- This part closes the free end of a bellows and passes a sideways push from a bearing outside it to a crank pin inside it. It orbits at 3.5 mm radius without spinning.
- Datum: the face against the bellows, positive away from the chamber.
- Bellows: 25 x 16, 0.08 mm sheet, to be joined leak-tight at its outer edge at 0. Its end fold must flex freely.
- Inside: two bearings 6 x 13 x 3.5, at 2 to 9, held from moving outward. Their pin reaches 11.5. The 12 mm end of the crank arm reaches 1.0.
- Outside: one bearing 15 x 24 x 5, at 3 to 8, inner ring 17.9 across. It must slide on blind. Beyond it is a pocket 16 across, ending at 15.
- A fixed 33.6 bore surrounds the orbit.
- Loads: 280 N radial, 33 N of air thrust toward the chamber. If gas lifts the part, it must stop after about 0.5 mm.
- Vacuum inside, air outside, 150 °C bake; 400 a year.

The bearing inside and the bearing outside leave only 1 mm of wall between 13 and 15 mm diameter. That calls for concentric turned seats in a solid, weldable, leak-tight metal: 304 bar.

The bore is blind. Its 13 mm seat ends at a shoulder 9 mm deep, where the outer ring of the inner bearing pair takes the air thrust. An 11 mm relief goes on to 12.3, which clears the pin by 0.8 and leaves a 1.2 mm end wall.

Outside, the seat is 14.99, a sliding fit. The last 3 mm taper to 13.5 so that the nose finds its bearing unseen. A 17.5 shoulder at 2.5 stands 0.5 short of the bearing's inner ring and is the stop if gas lifts the cap.

The bellows end is a lip 0.3 thick and 25 across, thin enough to fuse with the sheet. Inside it the face is dished by 0.5 to free the end fold. At full orbit the lip reaches 16 mm radius, 0.8 inside the surrounding bore.

The part in CadQuery (millimetres):

```python
"""Cap."""

import math

import cadquery as cq


class Bearing:
    def __init__(self, bore, od, width, ring):
        self.bore = bore
        self.od = od
        self.width = width
        self.ring = ring  # ring: outside of the inner ring


EDGE, CHAMFER = 0.3, 0.5
SLIDE = 0.01
CRANK = Bearing(6, 13, 3.5, 8)  # 618/6
ORBIT = Bearing(15, 24, 5, 17.9)  # 6802
FLANGE_T = 12.7
NECK_FREE = 24
COLLAR_L = 9
THROAT_D = 18.5
BELLOWS_OD = 25
BELLOWS_L = 36
LIP_T = 0.3
LIP_ROOT_D = 23
LIP_H = 5.3
DISH = 0.5  # inside the lip the face falls away from the diaphragm
CAP_L, CAP_FLANGE_T, CAP_SHOULDER_D, CAP_NOSE_D, CAP_NOSE_L = 13.5, 1.8, 17.5, 13.5, 3
CAP_SEAT, CAP_RELIEF_D, CAP_DEPTH = 9, 11, 12.3
CAP_FLOAT = 0.5  # gas in the chamber can lift the cap this far, until its shoulder meets its bearing
SLEEVE_AT = FLANGE_T + NECK_FREE
NECK_END = SLEEVE_AT + COLLAR_L + LIP_H
CAP_AT = NECK_END + BELLOWS_L
PIN_AT = CAP_AT + CAP_SEAT - 2 * CRANK.width
DRIVER_AT = PIN_AT + CRANK.width - ORBIT.width / 2  # the cap's one bearing lies midway, so the crank's two share the load
CAP_D = ORBIT.bore - SLIDE
CAP_SHOULDER = DRIVER_AT - CAP_FLOAT - CAP_AT


def outline(*corners):
    """Points (diameter, z) of a turned outline; a corner's third number is its chamfer."""
    points = []
    for i, (d, z, *size) in enumerate(corners):
        if not size:
            points.append((d, z))
            continue
        for d2, z2, *_ in (corners[i - 1], corners[(i + 1) % len(corners)]):
            share = size[0] / math.hypot((d2 - d) / 2, z2 - z)
            points.append((d + (d2 - d) * share, z + (z2 - z) * share))
    return points


def half_section(*corners):
    """The sketch of a turned outline, on the XZ plane."""
    return cq.Workplane("XZ").polyline([(d / 2, z) for d, z in outline(*corners)]).close()


cap = half_section(
    (BELLOWS_OD, 0), (BELLOWS_OD, LIP_T), (LIP_ROOT_D, LIP_T), (LIP_ROOT_D, CAP_FLANGE_T, EDGE),
    (CAP_SHOULDER_D, CAP_FLANGE_T), (CAP_SHOULDER_D, CAP_SHOULDER), (CAP_D, CAP_SHOULDER),
    (CAP_D, CAP_L - CAP_NOSE_L), (CAP_NOSE_D, CAP_L), (0, CAP_L), (0, CAP_DEPTH),
    (CAP_RELIEF_D, CAP_DEPTH), (CAP_RELIEF_D, CAP_SEAT), (CRANK.od, CAP_SEAT), (CRANK.od, DISH, CHAMFER),
    (THROAT_D, DISH), (LIP_ROOT_D, 0),
).revolve(360, (0, 0, 0), (0, 1, 0))

result = cap
```
